The dust bag of a robot vacuum's dock lies in a box under suction. Its door is opened every month or so, and this part seals it.

All sizes are centred on the opening:
- Box: opening 362 × 120 mm, corner radius 5, in a flat face.
- Door: a flat plate, 376 × 134 mm, with a plug of 361.6 × 119.6 mm, corner radius 4.8, that enters the opening.
- With the door latched, plate and face are 1.4 mm apart.
- Slots for the latches begin 188 mm either side of the centre.
- Suction reaches 20 kPa and pulls the door inward.
- Two hand-operated latches must close it, so it has to yield easily.
- Dry, dusty air at room temperature; 50,000 a year.

Two latches at the ends of a door 376 mm long can't press hard in the middle, so the seal has to be soft. A solid rubber ring would bow the door; closed-cell foam closes at a light push, and suction then pulls the door tighter. Open-cell foam would let air through.

The gap is 1.4 mm. Sheet 2 mm thick is squeezed by 0.6 mm, or 30%, which leaves something for a door that is not quite flat.

The ring's hole, 362 × 120 mm with 5 mm corners, slips over the plug with 0.2 mm all round, so the plug places it. Glue between ring and plate keeps it on the door when that is opened. A land 5 mm wide brings the outside to 372 × 130 mm. That stays 2 mm inside the door's edge and clear of the latch slots.

It is a flat outline of constant thickness, so a steel-rule die cuts it whole from sheet, with no joint to leak.

The part in CadQuery (millimetres):

```python
"""Door gasket."""

import cadquery as cq

BAG_HALF = 184
BAG_Z = (166, 292)
BAG_WALL = 3

w = 2 * (BAG_HALF - BAG_WALL)
h = BAG_Z[1] - BAG_Z[0] - 2 * BAG_WALL
land = 5
t = 2
r = 8 - BAG_WALL

opening = cq.Workplane("XY").rect(w, h).extrude(t).edges("|Z").fillet(r)

gasket = (
    cq.Workplane("XY")
    .rect(w + 2 * land, h + 2 * land)
    .extrude(t)
    .edges("|Z")
    .fillet(r + land)
    .cut(opening)
)

result = gasket
```
